Underbody of a small uncrewed catamaran that gathers litter between its floats. Heights are from the keel; lengths run aft from amidships.

- Carries a boat of 90 N at a draft under 120 mm.
- Litter channel between the floats: at least 230 mm wide.
- Deck above: its skirt ends at height 168 and is 528 mm wide inside. Going up, it leans in by 2 degrees and turns, on an inner radius of 2.9 mm, into a ledge whose underside is at height 179.9. The joint must be watertight and accept some scatter.
- Two thrusters, 72 mm across and 52 long, start at 328, with axes at height 36 and 189 mm either side of the centreline. Each hangs from a plate whose top is at height 76, and draws water from keel depth.
- Each thruster's intake guard has a 2 mm floor that starts at 160. Nothing may hang below the keel.
- Battery packs, 70 x 57 mm, stand inside at -33, 159.5 mm off the centreline, feet at height 103.
- In the tunnel's roof, M4 rivet nuts hold a litter guide at the bow (five) and a chute at the stern (four). Two 6 mm drains, at 10 and 150 on the centreline, empty a well whose liner is glued to the roof.
- Under each float, four M3 studs, 80 mm apart across and 19 along, hold the thruster's plate; its motor cable passes a gland at 298. Two M4 rivet nuts in each keel hold the guard's front. All these holes are closed with sealant, and the rivet nuts have closed ends.
- Sun and salt water; 200 a year.

A large, thin, watertight shell at 200 a year suits forming from one sheet of ASA, which stands sunlight. I make both floats and the tunnel's roof in one piece, with 1.85 mm walls, so no seam lies under water.

The floats stand 246 mm apart at the roof, which leaves the litter channel free. Each is 131 mm wide there, enough for the packs. Below a flat at height 76 it narrows to a keel about 107 mm wide at its top. The flat takes the thruster's plate, and the keel ends in a ramp of 36 degrees that leads water up to the duct.

A step 6.5 mm high across each keel, just ahead of 160, hides the guard's front edge and its screws.

Round the top, a rim 11.2 mm high stands inside the deck's skirt. Its top edge seats in the round of that skirt, and below this 1 mm or more is left for adhesive, which takes up the scatter of two formed shells.

CAD program (build123d, mm):

```python
"""Lower hull."""

import math
from functools import cache
from build123d import *

HULL_WALL = 1.85
DECK_WALL = 2.1
RIM_Z = 168
SKIRT = 8  # a forming tool runs on so far past the trim line
RIM = [(-260, 114, 8), (-345, 131, 300), (-443, 190, 25), (-335, 243, 330), (-200, 266, 900), (90, 266, 3000), (414, 254, 28), (414, 112, 26), (384, 100, 8)]
RIM_DRAFT = 2
RIM_R = 5
LAP, LAP_DRAFT, SEAM = 11.2, 1.5, 1  # the lower hull's rim seats in the round of the deck's skirt; the adhesive between them takes up the shells' scatter
HULL_Y, CHINE_Z, CHINE_R = 189, 76, 4
FLOAT_SIDES = [((-390, 191), (-362, 191)), ((-390, 203), (-362, 200)), ((-360, 220), (-332, 215)), ((-295, 236), (-272, 231)), ((-190, 253), (-175, 249)), ((-40, 254), (-40, 250)), ((130, 254), (130, 250)), ((280, 248), (275, 244)), ((360, 245), (350, 240)), ((398, 243), (386, 238)), ((398, 215), (386, 212)),
               ((398, 152), (386, 155)), ((398, 123), (386, 128)), ((360, 123), (350, 128)), ((270, 123), (265, 128)), ((100, 123), (100, 127)), ((-100, 123), (-100, 127)), ((-205, 123), (-195, 127)), ((-290, 149), (-270, 149)), ((-360, 172), (-334, 169)), ((-390, 181), (-362, 180)), ((-390, 191), (-362, 191))]
KEEL = [((-320, 0), (-270, 0), (-215, 0)), ((-320, 7), (-270, 5), (-215, 4)), ((-290, 18), (-250, 15), (-198, 9)), ((-205, 47), (-195, 43), (-165, 31)), ((-100, 54), (-95, 50), (-85, 40)), ((100, 54), (70, 50), (60, 40)),
        ((225, 52), (135, 49), (115, 39)), ((290, 47), (178, 45), (155, 36)), ((290, 30), (178, 30), (155, 24)), ((290, 0), (178, 0), (155, 0))]
BILGE, KEEL_TOP = 16, CHINE_Z + 6
DRAIN_X = (10, 150)
M3_HOLE = 3.4
NUT_HOLE = 6
NUT_HEAD = 1
GLAND_HOLE = 12.2
THRUSTER_X = 328
MOUNT_HOLES = [(x, z) for x in (-8, 8) for z in (17, 36)]  # the thruster's own four M3 in its plate, 16 x 19; the plate's studs pass the hull at 80 x 19
STUD_Y = 40
GUARD_X = (160, 192, THRUSTER_X + 9)
GUARD_W = 80
GUARD_T = 2
GUARD_Z = 3.5
REBATE_X, REBATE_Z, REBATE_SLOPE, REBATE_R, REBATE_EDGE = GUARD_X[0] - 2, GUARD_Z + GUARD_T + NUT_HEAD, 30, 8, 2  # a step in the keel hides the floor's front edge, and takes its two screws
KEEL_SCREW = (172, 22)
GLAND_X = 298
GUIDE_X = -538
GUIDE_Y = 226
GUIDE_FLARE = 18
CHEEK_T = 1.5
GUIDE_Z = RIM_Z - NUT_HEAD - CHEEK_T
CHEEK_SCREWS = [(215, -10), (330, -10)]
HANGER_SCREW_X = -238
TOW_X = 331
TOW_PITCH = 70
TOW_Y = 108
CHUTE_SCREWS = [(TOW_X + k * TOW_PITCH / 2, s * TOW_Y) for k in (-1, 1) for s in (-1, 1)]


def tan(a):
    return math.tan(math.radians(a))


def both_sides(half):
    return half + [(x, -y, *rest) for x, y, *rest in reversed(half) if y]


def at(place, x=0, y=0, z=0):
    return (place * Pos(x, y, z)).position


SIDES = (-1, 1)  # port, starboard
CHEEKS = [Pos(GUIDE_X, s * GUIDE_Y, GUIDE_Z) * Rot(0, 0, -s * GUIDE_FLARE) for s in SIDES]
GUIDE_SCREWS = [(p.X, s * p.Y) for p in (at(CHEEKS[1], *screw) for screw in CHEEK_SCREWS) for s in SIDES] + [(HANGER_SCREW_X, 0)]
ROOF_HOLES = {NUT_HOLE: GUIDE_SCREWS + CHUTE_SCREWS + [(x, 0) for x in DRAIN_X]}
STUD_HOLES = [(THRUSTER_X + z, math.copysign(STUD_Y, x)) for x, z in MOUNT_HOLES]
STUDS = [(x, s * HULL_Y + y) for s in SIDES for x, y in STUD_HOLES]
STERN_HOLES = {M3_HOLE: STUDS, GLAND_HOLE: [(GLAND_X, s * HULL_Y) for s in SIDES]}
KEEL_SCREWS = [(KEEL_SCREW[0], s * HULL_Y + k * KEEL_SCREW[1]) for s in SIDES for k in SIDES]
HULL_HOLES = {RIM_Z: ROOF_HOLES, CHINE_Z: STERN_HOLES, REBATE_Z: {NUT_HOLE: KEEL_SCREWS}}


def outline(corners, inset=0.0, z=0.0):
    """A clockwise outline of lines and arcs through corners (x, y, radius), drawn in by inset."""
    arcs = []
    for a, b, c in zip(corners[-1:] + corners, corners, corners[1:] + corners[:1]):
        u, v = Vector(b[0] - a[0], b[1] - a[1]).normalized(), Vector(c[0] - b[0], c[1] - b[1]).normalized()
        turn = 1 if u.cross(v).Z < 0 else -1
        m, n = Vector(u.Y, -u.X) * turn, Vector(v.Y, -v.X) * turn
        centre = Vector(b[0], b[1], z) + (m + n) * (b[2] / (1 + m.dot(n)))
        arcs.append([centre - w * (b[2] - turn * inset) for w in (m, (m + n).normalized(), n)])
    edges = []
    for arc, after in zip(arcs, arcs[1:] + arcs[:1]):
        edges += [Edge.make_three_point_arc(*arc), Edge.make_line(arc[2], after[0])]
    return Wire(edges)


def faired(points):
    """Points on the fair curve that a polygon guides: its corners are cut twice."""
    points = [Vector(p) for p in points]
    for _ in range(2):
        cuts = [a + (b - a) * t for a, b in zip(points, points[1:]) for t in (0.25, 0.75)]
        points = [points[0], *cuts[1:-1], points[-1]]
    return points


def blend(first, corner, last, count=5):
    """Rings on the round between three rings."""
    return [[a * (1 - t) ** 2 + b * (2 * t * (1 - t)) + c * t ** 2 for a, b, c in zip(first, corner, last)] for t in (k / (count - 1) for k in range(count))]


def toward(ring, other, distance):
    return [a + (b - a).normalized() * distance for a, b in zip(ring, other)]


def heading(before, point, after):
    return sum(((b - a).normalized() for a, b in ((before, point), (point, after)) if (b - a).length > 1e-6), Vector())


def inward(ring, distance):
    """The ring drawn in, in plan."""
    ways = [heading(a, p, b) for a, p, b in zip(ring[-1:] + ring, ring, ring[1:] + ring[:1])]
    return [p + Vector(t.Y, -t.X).normalized() * distance for p, t in zip(ring, ways)]


def skin(bands, w, cap, creases=None):
    """A solid lofted through bands of clockwise rings, from a level ring to a flat cap whose outward normal is cap; with w, the face that lies w inside it."""
    rings = bands[0][:1] + [ring for band in bands for ring in band[1:]]
    wires, count = [], len(rings[0])
    seams = creases or [0, count // 2]
    for i, ring in enumerate(rings):
        row = []
        for k, p in enumerate(ring):
            out = heading(rings[max(i - 1, 0)][k], p, rings[min(i + 1, len(rings) - 1)][k]).cross(heading(ring[k - 1], p, ring[(k + 1) % count])).normalized() * math.copysign(1, cap.Z)
            row.append(p - w * (Vector(out.X, out.Y) / (1 - out.Z ** 2) if i == 0 else cap if ring is rings[-1] else out))
        edges = []
        for a, b in zip(seams, seams[1:] + [count]):
            ends = None if creases else [(row[(k + 1) % count] - row[k - 1]) / 2 for k in (a, b)]
            edges.append(Edge.make_spline((row + row)[a:b + 1], ends, parameters=list(range(b - a + 1)), scale=False))
        wires.append(Wire(edges))
    faces, start = [Face(wires[0]), Face(wires[-1])], 0
    for band in bands:
        faces += Shell.make_loft(wires[start:start + len(band)]).faces()
        start += len(band) - 1
    return Solid(Shell(faces))


def float_body(w):
    top, chine = ([Vector(p.X, p.Y, z) for p in faired([s[k] for s in FLOAT_SIDES])[:-1]] for k, z in enumerate((RIM_Z - 2, CHINE_Z)))
    edge = blend(toward(chine, top, CHINE_R), chine, inward(chine, CHINE_R))
    flare = [p + Vector(0, 0, 5) for p in inward(top, -5)]
    cove = blend(toward(top, flare, 2), top, toward(top, chine, 2))
    return skin([[flare, cove[0]], cove, [cove[-1], edge[0]], edge], w, Vector(0, 0, -1))


def keel_body(w):
    rings = []
    for k, z in enumerate((KEEL_TOP, 0, 0)):
        half = faired([s[k] for s in KEEL])
        rings.append([Vector(p.X, HULL_Y + p.Y, z) for p in half] + [Vector(p.X, HULL_Y - p.Y, z) for p in half[-2:0:-1]])
    top, turn, flat = rings
    bilge = blend(toward(turn, top, BILGE), turn, flat, 9)
    neck = [a + (b - a) * (9 / a.Z) for a, b in zip(top, turn)]
    flare = [p + Vector(0, 0, 6) for p in inward(neck, -5)]
    cove = blend(toward(neck, flare, 2), neck, toward(neck, turn, 2))
    return skin([[flare, cove[0]], cove, [cove[-1], bilge[0]], bilge], w, Vector(0, 0, -1))


@cache
def pontoon_body(w):
    with BuildPart() as pontoon:
        add(float_body(w))
        add(keel_body(w))
        with BuildSketch(Plane.XZ.offset(-HULL_Y)) as rebate:
            top, step = REBATE_Z + w, REBATE_X - w * tan(REBATE_SLOPE / 2)
            Polygon((step - (top + 1) / tan(REBATE_SLOPE), -1), (THRUSTER_X, -1), (THRUSTER_X, top), (step, top), align=None)
            fillet(rebate.vertices().sort_by_distance((step, top))[0], REBATE_R + w)
        extrude(amount=GUARD_W, both=True, mode=Mode.SUBTRACT)
        fillet(pontoon.edges(Select.NEW).filter_by(GeomType.BSPLINE), REBATE_EDGE + HULL_WALL - w)
    return pontoon.part


@cache
def hull_body(w=0.0, above=0.0):
    with BuildPart() as body:
        inset = DECK_WALL + SEAM + LAP * tan(RIM_DRAFT) + w - above * tan(LAP_DRAFT)
        extrude(Face(outline(both_sides(RIM), inset, RIM_Z + LAP + above)), LAP + above - w, taper=LAP_DRAFT)
        fillet(body.faces().sort_by(Axis.Z)[0].edges(), RIM_R - w)
        add([pontoon_body(w), pontoon_body(w).mirror(Plane.XZ)])
    return body.part


with BuildPart() as hull:
    add(hull_body())
    add(hull_body(HULL_WALL, SKIRT), mode=Mode.SUBTRACT)
    for z, holes in HULL_HOLES.items():
        for d, places in holes.items():
            with Locations([(x, y, z) for x, y in places]):
                Cylinder(d / 2, 4 * HULL_WALL, mode=Mode.SUBTRACT)

result = hull.part
```
